A video transmitter board, 14.5 x 13 mm and 0.9 g, has to ride above the flight board of a tiny quadcopter, with nothing to stand on but the top of the processor, a chip 7 mm square and 0.6 mm high. This piece joins the two. Both boards run hot, the transmitter with up to 1.5 W, and need moving air between them; the craft shakes and is often dropped. It is placed by hand, 200 times a year.

Foam tape that sticks on both sides is joint, spacer and cushion in one, and needs no holes in either board. I cut it 9 mm square with 1 mm corner radii. That is 1 mm more than the chip on every side, so a pad placed slightly off still covers the whole chip and uses all 49 mm² of it for sticking.

At 4 mm thick it puts the transmitter 4.6 mm above the flight board. As the pad is smaller than the transmitter, air can pass between the boards beside it. The foam carries little heat, so both boards rely on that air.

The model, in build123d:

```python
"""Foam pad."""

from build123d import *

FOAM_SIDE, FOAM_T = 9, 4  # carries the video transmitter

with BuildPart() as pad:
    with BuildSketch():
        RectangleRounded(FOAM_SIDE, FOAM_SIDE, 1)
    extrude(amount=FOAM_T)

result = pad.part
```
